The steel frame that carries a waiter robot's arms and trays ends in a foot at the waist. Design that foot, 300 a year.

Datum: the body's axis, with the front at −y. Underneath lies a flat steel plate with M6 threads at (±86, −46), (±88, 18) and (±22, 50). Two steel tubes, 20 mm wide and 40 mm deep, are welded on top at (±55, 10); each brings down a forward moment of 23 N m. Their upper ends are closed, so they must breathe through the foot. Three plastic brackets of the chest stand on it, with M5 brass inserts of 6 mm outside diameter at about (0, −96) and (±104, −15), screwed from below; tightening must not pull the inserts out. Cables climb through a 76 × 76 mm window centred at (0, −32).

The oval shell round it measures inside about ±119 mm across, −110 mm in front and +66 mm behind.

A flat plate with many holes and an oval edge suits laser cutting, and S235 welds to the tubes.

The thickness is 6 mm because of the tubes' pull. Over a depth of 40 mm, 23 N m lifts each tube's rear edge with 575 N. That edge lies almost on the line between two screws 73 mm apart, so the plate bends by 575 × 73 / 4 = 10,500 N mm. Across a strip 40 mm wide this gives 44 MPa. In 3 mm it would be 175 MPa, too near the steel's yield.

The three bracket holes are drilled to 5.5 mm: the screw passes, while the 6 mm insert bears on the rim and cannot be drawn out. The six frame screws get 6.6 mm. An 8 mm hole under each tube lets it breathe. The outline follows the shell with a gap of 1.5 mm, and the cable window has 12 mm corners.

The model, in FreeCAD:

```python
"""Shoulder foot. The chest's blocks stand on it, and their inserts bear on the rims of its holes."""

import math
import FreeCAD as App
import Part
from FreeCAD import Vector

SIDES = (1, -1)  # left, right
CLEAR = {3: 3.4, 4: 4.5, 5: 5.5, 6: 6.6, 8: 9, 10: 10.5}  # clearance holes
WALL = 2.8
SEAM_DRAFT = 2
WAIST_Z = 880
TORSO = [(865, 124, 117, 70, 2.5, 60, 20, 20, 0), (900, 121, 111, 68, 2.6, 60, 20, 20, 0), (940, 122, 114, 70, 2.9, 70, 22, 24, 0),
         (985, 126, 129, 73, 3.3, 90, 26, 32, 0), (1030, 131, 144, 77, 3.7, 116, 32, 44, 0), (1055, 134, 151, 79, 3.9, 175, 38, 54, 0.2),
         (1080, 137, 156, 81, 4.0, 223, 42, 59, 0.36), (1105, 139, 158, 83, 4.1, 225, 43, 60, 0.36), (1135, 141, 146, 85, 4.1, 227, 44, 62, 0.25),
         (1185, 143, 108, 85, 3.9, 229, 45, 63, 0.06), (1225, 143, 79, 80, 3.4, 228, 43, 61, 0), (1252, 138, 63, 72, 2.9, 219, 37, 52, 0),
         (1270, 122, 56, 64, 2.5, 197, 27, 38, 0), (1281, 98, 54, 58, 2.2, 150, 19, 26, 0), (1290, 70, 53, 54, 2.0, 88, 14, 18, 0),
         (1298, 57, 53, 53, 2.0, 46, 10, 12, 0), (1314, 54, 52, 52, 2.0, 38, 10, 12, 0)]
ARM_HALF = 37
ARMPIT_X = 142
BLOCK = (30, 22, 24)
BLOCK_SCREW = 13
WAIST_BLOCKS, WAIST_BOND = (-90, -172, -8), 0.55  # degrees round the shell
FRAME_T = 6
VENT = 6
MAST_X = 55
WAIST_TOP = WAIST_Z - 2
WAIST_SCREWS, WAIST_WINDOW = [(86, -46), (-86, -46), (88, 18), (-88, 18), (22, 50), (-22, 50)], (0, -32, 76, 76)
FRAME_BACK = 30
FRAME_DEPTH = 40
FRAME_Y = FRAME_BACK - FRAME_DEPTH / 2


def between(rows, places, s):
    """The row at place s, on curves that pass through the given rows and never overshoot them."""
    rates = [[(v - u) / (q - p) for u, v in zip(a, b)] for a, b, p, q in zip(rows, rows[1:], places, places[1:])]
    slopes = [rates[0], *([2 * p * q / (p + q) if p * q > 0 else 0 for p, q in zip(a, b)] for a, b in zip(rates, rates[1:])), rates[-1]]
    k = max(sum(p <= s for p in places[:-1]) - 1, 0)
    h = places[k + 1] - places[k]
    t = (s - places[k]) / h
    return [(1 + 2 * t) * (1 - t) ** 2 * a + t * (1 - t) ** 2 * h * p + t * t * (3 - 2 * t) * b + t * t * (t - 1) * h * q
            for a, b, p, q in zip(rows[k], rows[k + 1], slopes[k], slopes[k + 1])]


def oval(turn, half, depth, fullness, draft=SEAM_DRAFT):
    """Radius of a full oval at an angle from its side, with draft away from the side seams."""
    r = (abs(math.cos(turn) / half) ** fullness + abs(math.sin(turn) / depth) ** fullness) ** (-1 / fullness)
    return r / (1 + math.tan(math.radians(draft)) * r * abs(math.sin(turn)) * math.cos(turn) ** 2 / half)


def torso_point(row, turn):
    """The chest's oval, blended into the bar of the shoulders."""
    z, half, front, back, fullness, reach, arm_front, arm_back, hollow = row
    ahead, c, s = math.sin(turn) < 0, abs(math.cos(turn)), abs(math.sin(turn))
    chest = oval(turn, half, front if ahead else back, fullness if ahead else min(fullness, 3.2))
    depth, centre = arm_front if ahead else arm_back, reach - ARM_HALF
    if depth * c <= centre * s:
        shoulder = depth / s
    else:
        a, b = (c / ARM_HALF) ** 2 + (s / depth) ** 2, c * centre / ARM_HALF**2
        shoulder = (b + math.sqrt(b * b - a * ((centre / ARM_HALF) ** 2 - 1))) / a
    r = (chest**18 + shoulder**18) ** (1 / 18)
    return Vector(r * math.cos(turn), r * math.sin(turn) * (1 - hollow * math.exp(-(((r * c - ARMPIT_X - 8) / 19) ** 2))), z)


def torso_at(z, turn):
    return torso_point(between(TORSO, [row[0] for row in TORSO], z), turn)


def tangent(surface, z, degrees, sink=0.0):
    """The plane that touches a shell at a height and an angle round it, sunk in by sink: its origin, its way up and its way out."""
    turn = math.radians(degrees)
    across, up = surface(z, turn + 0.01) - surface(z, turn - 0.01), surface(z + 1, turn) - surface(z - 1, turn)
    out = across.cross(up)
    out.normalize()
    rise = out.cross(across)
    rise.normalize()
    return surface(z, turn) - out * sink, rise, out


def outline(surface, z, inset, arcs=16):
    """A plate's outline of arcs, inset from a shell."""
    count = 2 * arcs
    points = []
    for k in range(count):
        origin, _, out = tangent(surface, z, 360 * k / count)
        inward = Vector(-out.x, -out.y, 0)
        inward.normalize()
        points.append(Vector(origin.x, origin.y, 0) + inward * inset)
    return Part.Face(Part.Wire([Part.Arc(points[k], points[k + 1], points[(k + 2) % count]).toShape() for k in range(0, count, 2)]))


def block_place(surface, z, degrees, bond):
    origin, rise, out = tangent(surface, z + BLOCK[2] / 2, degrees, WALL + bond)
    foot = origin - rise * ((origin.z - z) / rise.z)
    return App.Placement(foot, App.Rotation(Vector(0, 0, 1), math.degrees(math.atan2(out.y, out.x))))


def bosses(places):
    return [place.multVec(Vector(-BLOCK_SCREW, 0, 0)) for place in places]


WAIST_PLACES = [block_place(torso_at, WAIST_TOP + FRAME_T, degrees, WAIST_BOND) for degrees in WAIST_BLOCKS]
CHEST_FOOT_SCREWS = [(boss.x, boss.y) for boss in bosses(WAIST_PLACES)]
screw_d = CLEAR[6]
block_screw_d = CLEAR[5]
vents = [(side * MAST_X, FRAME_Y) for side in SIDES]

plate = outline(torso_at, WAIST_TOP + FRAME_T, WALL + 1.5).extrude(Vector(0, 0, FRAME_T))

x, y, width, height = WAIST_WINDOW
window = Part.makeBox(width, height, FRAME_T, Vector(x - width / 2, y - height / 2, 0))
window = window.makeFillet(12, [e for e in window.Edges if abs(e.CenterOfMass.z - FRAME_T / 2) < 0.01])

cuts = [window]
for places, radius in ((WAIST_SCREWS, screw_d / 2), (CHEST_FOOT_SCREWS, block_screw_d / 2), (vents, VENT / 2 + 1)):
    cuts += [Part.makeCylinder(radius, FRAME_T, Vector(px, py, 0)) for px, py in places]

result = plate.cut(cuts)
Part.show(result)
```
